Three fingers pull on this handle to close a pair of kitchen scissors. It is fixed for good to a finished steel blade.

From the pivot axis, tip +x, loop toward −y:

- The steel fills z 0 to 1.4 and is 20.6 mm wide just ahead of the pivot. Its tang has holes of 4 mm at (−41.5, −11.6) and 6 mm at (−51, −14.7), and a tail to x = −86 at y −8 to −5.5. Its toothed edge, roots near y = −6.3, stays bare.
- The other half slides on z = 0 and swings open 110 degrees; its blade is 20.6 mm wide.
- Closed, the other handle's stop face is at x = −81.7, y = +1.
- An 18 mm cap seats at z = 4.5 over the pivot. Its fingers spread to 13.5 mm across.

Opening: at least 50 x 16 mm. Load: 250 N at x = −94. Dishwasher at 70 °C. We need 200,000 a year.

Polypropylene is hard to glue, so I mould the handle round the blade, and the two tang holes fill with plastic and lock it. The squeeze asks for a 30% glass grade.

Ahead of a slanted shoulder, only a cheek remains on the blade's outer face and narrow edges. It stands back 0.2 mm from the sliding plane, so the other half runs on steel. A 14 mm window through the cheek lets the cap's fingers spread.

The loop opens 58 x 19 mm, with well-rounded rims. Thickness falls from 9 mm at the shank, where steel splits the section, to 6 mm at the rear, where solid plastic would otherwise risk voids.

A 4.8 mm peg reaches y = +1 to meet the stop face. It takes 250 x 94/81.7 = 288 N. Its rounded end leaves a flat 2.6 mm across, so it bears 54 MPa. That is high for this resin and must be tested.

The model, in FreeCAD:

```python
"""Finger handle."""

import FreeCAD as App
import Part
from FreeCAD import Vector
from math import cos, pi, radians, sin, tan

BLADE_T = 1.4  # ground from 1.52 strip
BLADE_HALF = 10.3
BACK = [(24, BLADE_HALF), (60, 7.9), (88.5, 1.9)]
TIP = (90, 0)
EDGE = [(22, -9.9), (55, -6.6), (88.5, -1.7)]
HEEL = (17.5, -BLADE_HALF)
TANG_BACK = [(-17, -BLADE_HALF), (-22, -12), (-32, -13.8), (-42, -18), (-52, -23.3), (-62.4, -29.4), (-63.6, -27.5)]
TANG_FORK = [(-56.5, -23), (-57, -14), (-62, -8.8)]
TANG_TAIL = [(-86, -8), (-86, -5.5), (-62, -4.2), (-58, -5.5)]
TANG_NECK = [(-26, -4), (-14, 5), (10, BLADE_HALF)]  # under the cheek
CORNER_R, ROOT_FILLET = 1, 3  # the larger radius eases the neck and the fork
TENON_D = 3.5
ANCHORS = [(-41.5, -11.6, 4), (-51, -14.7, 6)]  # (x, y, d)
JAW_X, JAW_HALF_GAP, JAW_R = -44.3, 4.7, 29
TEETH, TOOTH_FIRST, TOOTH_STEP, TOOTH_DEPTH = 6, -21, 9.3, 1.8
HANDLE_T = 9
LOOP_T, THIN_FROM, THIN_TO = 6, -62, -92
CROWN = [0, 22, 44, 64, 82]  # degrees round the quarter ellipse of an edge
CHEEK_CORNER_R = 1.5
JAW_SIDE = [(-57, -4.7, 1.2), (-44, -7.3, 1.2), (-32, -5.3, 1.2), (-24.5, 0, 0.8)]
SLANT = [JAW_SIDE[-1], (-9.7, 12.8, 0.8)]
CHEEK_SIDE = [SLANT[-1], (2, 12.3, 1.2), (13.6, 12.3, 1.2)]
NOSE = [CHEEK_SIDE[-1], (17.2, 0, 1.2), (13.6, -12.3, 1.2)]
SHANK = [NOSE[-1], (2, -12.3, 1.2), (-12, -12.9, 1.3), (-26, -14.7, 1.6), (-40, -19, 2)]
FINGER_RIM = [(-52, -25.2, 2.1), (-64, -31.8, 1.9), (-78, -35.9, 2.5), (-92, -37.2, 2.5), (-108, -34.8, 2.5), (-121.5, -27.1, 2.7),
              (-125.4, -17.5, 2.8), (-121, -8.4, 2.7), (-112, -3.8, 2.5), (-100, -2.9, 2.5), (-80, -1.9, 2.3), (-62, -1.8, 1.6)]
FINGER_EYE = [(-117.3, -19.5, 3.6), (-113.6, -25.6, 3), (-104, -29.9, 2.5), (-92, -31.4, 2.5), (-80, -30.5, 2.5), (-68, -27, 2.3),
              (-61.3, -23.3, 1.6), (-59, -17.5, 2.5), (-62.5, -11.4, 2.8), (-68, -10.4, 2.6), (-80, -11.9, 2.6), (-94, -12.7, 2.6),
              (-104, -12.1, 2.6), (-111, -11.8, 2.8), (-115.7, -14.4, 3.3)]
SHOULDER_X, SHOULDER_ANGLE = -27, 44
RELIEF = 0.2  # the cheek stands back from the blade's inner face
DRAFT = 2
STOP_X, STOP_Y = -81.7, -1
PEG_D = 4.8
PEG_R = 1.1
PEG_L = 6
OPENING = 110  # until the back of each blade meets the other handle's shoulder
WINDOW_D = 14
FACE_Z = HANDLE_T / 2


def jaw_teeth():
    """Tips and roots of the jaw, from the rear."""
    teeth = []
    for k in range(2 * TEETH - 1):
        reach = JAW_R + k % 2 * TOOTH_DEPTH
        angle = radians(TOOTH_FIRST + k * TOOTH_STEP / 2)
        teeth.append((JAW_X + reach * sin(angle), JAW_R - JAW_HALF_GAP - reach * cos(angle)))
    return teeth


def blank():
    """The stamped outline with its holes."""
    corners = [HEEL, *TANG_BACK, *TANG_FORK, *TANG_TAIL, *jaw_teeth(), *TANG_NECK]
    roots = [*TANG_FORK, *TANG_NECK]
    path = [Vector(x, y, 0) for x, y in [EDGE[0], *corners, BACK[0]]]
    edges = []
    last = path[0]
    for k, p in enumerate(corners, 1):
        radius = ROOT_FILLET if p in roots else CORNER_R
        a, b = (path[k - 1] - path[k]).normalize(), (path[k + 1] - path[k]).normalize()
        half = a.getAngle(b) / 2
        start = path[k] + a * (radius / tan(half))
        middle = path[k] + (a + b).normalize() * (radius / sin(half) - radius)
        end = path[k] + b * (radius / tan(half))
        edges.append(Part.LineSegment(last, start).toShape())
        edges.append(Part.Arc(start, middle, end).toShape())
        last = end
    edges.append(Part.LineSegment(last, path[-1]).toShape())
    for arc in [BACK, (BACK[2], TIP, EDGE[2]), EDGE[::-1]]:
        edges.append(Part.Arc(*[Vector(x, y, 0) for x, y in arc]).toShape())
    plate = Part.Face(Part.Wire(edges)).extrude(Vector(0, 0, BLADE_T))
    for x, y, d in [(0, 0, TENON_D), *ANCHORS]:
        plate = plate.cut(Part.makeCylinder(d / 2, BLADE_T + 2, Vector(x, y, -1)))
    return plate


def crown():
    """Levels through a handle, as (z, share of the edge's rounding)."""
    top = radians(CROWN[-1])
    half = [(FACE_Z * sin(radians(a)) / sin(top), (1 - cos(radians(a))) / (1 - cos(top))) for a in CROWN]
    return [(-z, share) for z, share in half[:0:-1]] + half


def drawn_in(ring, z, share):
    """Where each point of an outline lies when it is moved into the plastic, on its right, by that share of its rounding."""
    points, moved = [Vector(x, y, z) for x, y, _ in ring], {}
    for k, p in enumerate(points):
        a, b = (p - points[k - 1]).normalize(), (points[(k + 1) % len(ring)] - p).normalize()
        moved[ring[k]] = p + (a + b).cross(Vector(0, 0, 1)) * (share * ring[k][2] / (1 + a.dot(b)))
    return moved


def drafted_block(length, width):
    """Block from x = 0, hanging below z = 0 and spreading by the draft on its way down."""
    spread = HANDLE_T * tan(radians(DRAFT))
    block = Part.makeWedge(
        0, 0, -width / 2, -width / 2 - spread, -spread,
        length, HANDLE_T, width / 2, width / 2 + spread, length + spread,
    )
    return block.rotated(Vector(0, 0, 0), Vector(1, 0, 0), -90)


def lap():
    """The room in which the other half crosses: ahead of the shoulder, with a flat where its blade stops."""
    ahead = drafted_block(60, 80).rotated(Vector(0, 0, 0), Vector(0, 0, 1), 90 - SHOULDER_ANGLE)
    ahead = ahead.translated(Vector(SHOULDER_X, 0, RELIEF))
    flat = drafted_block(30, 2 * BLADE_HALF).rotated(Vector(0, 0, 0), Vector(0, 0, 1), -OPENING)
    flat = flat.translated(Vector(0, 0, RELIEF))
    return ahead.fuse(flat).removeSplitter()


def peg():
    """Round, with a flat end that bears on the other handle's stop face."""
    pin = Part.makeCylinder(PEG_D / 2, PEG_L, Vector(STOP_X, -STOP_Y, 0), Vector(0, -1, 0))
    end = max(pin.Edges, key=lambda e: e.CenterOfMass.y)
    return pin.makeFillet(PEG_R, [end])


def spaced(edge, steps):
    """Points at equal steps along an edge, without its end."""
    return [edge.valueAt(edge.getParameterByLength(edge.Length * k / steps)) for k in range(steps)]


def thinned(edge, steps=48):
    """An edge of a level, drawn toward the middle plane where it runs round the loop."""
    closed = edge.isClosed()
    along = spaced(edge, steps)
    if not closed:
        along.append(edge.valueAt(edge.LastParameter))
    points = []
    for p in along:
        way = min(max((p.x - THIN_FROM) / (THIN_TO - THIN_FROM), 0), 1)
        points.append(Vector(p.x, p.y, p.z * (1 - (1 - LOOP_T / HANDLE_T) * sin(way * pi / 2) ** 2)))
    curve = Part.BSplineCurve()
    curve.interpolate(Points=points, PeriodicFlag=closed, Parameters=[float(k) for k in range(steps + 1)])
    return curve.toShape()


def cheek_corner(before, end, after):
    """Fillet between two splines, as (parameter where it leaves the first, arc, parameter where it joins the second)."""
    up = Vector(0, 0, 1)
    u, v = end - CHEEK_CORNER_R, CHEEK_CORNER_R
    for _ in range(40):
        a, b = before.tangentAt(u), after.tangentAt(v)
        gap = (
            before.valueAt(u) + a.cross(up) * CHEEK_CORNER_R
            - after.valueAt(v) - b.cross(up) * CHEEK_CORNER_R
        )
        turn = a.cross(b).z
        u -= gap.cross(b).z / turn
        v -= gap.cross(a).z / turn
    start, finish = before.valueAt(u), after.valueAt(v)
    a, b = before.tangentAt(u).cross(up), after.tangentAt(v).cross(up)
    middle = start + a * CHEEK_CORNER_R - (a + b).normalize() * CHEEK_CORNER_R
    return u, Part.Arc(start, middle, finish).toShape(), v


def level(rim, eye, z, share):
    """Outline and eye of a handle at one level of its rounded edge."""
    runs = [SHANK + rim, rim[-1:] + JAW_SIDE, SLANT, CHEEK_SIDE, NOSE]
    at = drawn_in([p for run in runs for p in run[:-1]], z, share)
    splines, ends = [], []
    for run in runs:
        points = [at[p] for p in run]
        knots = [0.0]  # chord lengths
        for p, q in zip(points, points[1:]):
            knots.append(knots[-1] + (q - p).Length)
        curve = Part.BSplineCurve()
        curve.interpolate(Points=points, Parameters=knots)
        splines.append(curve.toShape())
        ends.append(knots[-1])
    shank, jaw, slant, cheek, nose = splines
    cheek_end, upper, nose_start = cheek_corner(cheek, ends[3], nose)
    nose_end, lower, shank_start = cheek_corner(nose, ends[4], shank)
    outline = [
        thinned(shank.Curve.toShape(shank_start, ends[0])),
        thinned(jaw),
        slant,
        cheek.Curve.toShape(0, cheek_end),
        upper,
        nose.Curve.toShape(nose_start, nose_end),
        lower,
    ]
    hole = Part.BSplineCurve()
    hole.interpolate(Points=list(drawn_in(eye, z, share).values()), PeriodicFlag=True)
    return [Part.Wire(outline), Part.Wire([thinned(hole.toShape())])]


def side_face(outline, eye):
    """Spans the outermost level: flat on cheek and shank, falling toward the loop."""
    z = max(outline.Vertexes, key=lambda v: v.X).Z
    flat = [Vector(x, y, z) for x, y, _ in [(0, 0, 0), *ANCHORS]]
    points = flat + spaced(eye.Edges[0], 24)
    face = Part.makeFilledFace(outline.Edges + [Part.Vertex(p) for p in points])
    face.cutHoles([eye])
    face.fix(1e-7, 1e-7, 1e-7)
    return face


def moulding(rim, eye, stop):
    """Loop, shank and cheek, before the blade takes its room."""
    levels = [level(rim, eye, z, share) for z, share in crown()]
    walls = []
    for rings in zip(*levels):
        walls += Part.makeLoft(list(rings), False, False, False, 8).Faces
    shell = Part.makeCompound([side_face(*levels[0]), *walls, side_face(*levels[-1])])
    shell.sewShape(0.001)
    body = Part.makeSolid(shell.Shells[0])
    window = Part.makeCone(WINDOW_D / 2, WINDOW_D / 2 + HANDLE_T * tan(radians(DRAFT)), HANDLE_T)
    return body.fuse(stop).cut(lap()).cut(window)


result = moulding(FINGER_RIM, FINGER_EYE, peg()).cut(blank())
Part.show(result)
```
